A servo reads its output angle from a potentiometer below the output shaft. I need the small link that joins the two shafts without any lost motion, since play here becomes error at the horn.

Datum: the foot of the output shaft, on its axis, up into the shaft. The shaft has an obround pocket there, 4.7 x 3.6 mm and 2.8 mm deep. The potentiometer's shaft comes up from below. It is 3 mm across with two flats 2 mm apart, which at neutral lie along the pocket's length, and the flats run from −0.7 to 2.3 mm. The two axes may be slightly out of line. The potentiometer can shift 0.1 mm to any side in its own pocket until its screw is tightened.

The link turns 96 degrees each way and carries only the potentiometer's own friction. It sits in a dry, greased gearbox. 100,000 a year.

Play has to be zero on both sides, so the link is squeezed on both. PA6 gives enough to allow that without tight tolerances on the metal, and a piece this small is simply moulded.

Outside it is an obround of 4.76 x 3.66 mm, 0.06 mm larger than the pocket, and it fills the full 2.8 mm depth. The obround shape carries the turning load. Inside, the slot is 1.96 mm wide, 0.04 mm tight on the flats. Along the flats it is 3.2 mm long, which leaves the 3 mm shaft 0.1 mm free at each side. The press into the pocket closes the slot by up to 0.06 mm, so in place the grip is up to 0.1 mm and the freedom may fall to 0.07 mm. An error in line that way is not forced into the potentiometer. Across the flats it is, and as the link turns, the same error comes round to that tight side. So the potentiometer must be centred both ways: before its screw is tightened, the output is turned 90 degrees from neutral and back.

Away from the chamfers, at least 0.6 mm of nylon remains round the slot. Chamfers of 0.3 mm, on the end that enters the pocket and at the mouth of the flats, start both presses.

The part in CadQuery (millimetres):

```python
"""Potentiometer key."""

import math

import cadquery as cq

LEAD_IN = 0.3
POCKET_L, POCKET_W, KEY_H = 4.7, 3.6, 2.8  # a nylon key in the shaft's foot
KEY_PRESS, KEY_GRIP = 0.06, 0.04  # tight in its pocket, and on the potentiometer's flats
POT_PLAY = 0.1
POT_SHAFT_D = 3
POT_FLATS = 2

bore_r = POT_SHAFT_D / 2 + POT_PLAY
flat_y = (POT_FLATS - KEY_GRIP) / 2
flat_x = math.sqrt(bore_r**2 - flat_y**2)

bore = (
    cq.Workplane("XY")
    .moveTo(-flat_x, -flat_y)
    .lineTo(flat_x, -flat_y)
    .threePointArc((bore_r, 0), (flat_x, flat_y))
    .lineTo(-flat_x, flat_y)
    .threePointArc((-bore_r, 0), (-flat_x, -flat_y))
    .close()
    .extrude(KEY_H)
)

key = (
    cq.Workplane("XY")
    .slot2D(POCKET_L + KEY_PRESS, POCKET_W + KEY_PRESS)
    .extrude(KEY_H)
    .faces(">Z")
    .edges()
    .chamfer(LEAD_IN)
    .cut(bore)
)

# lead-in on the two flats, at the foot
key = (
    key.edges("|X")
    .edges(cq.selectors.BoxSelector((-POCKET_L, -POT_FLATS * 0.6, -0.1), (POCKET_L, POT_FLATS * 0.6, 0.1)))
    .chamfer(LEAD_IN)
)

result = key
```
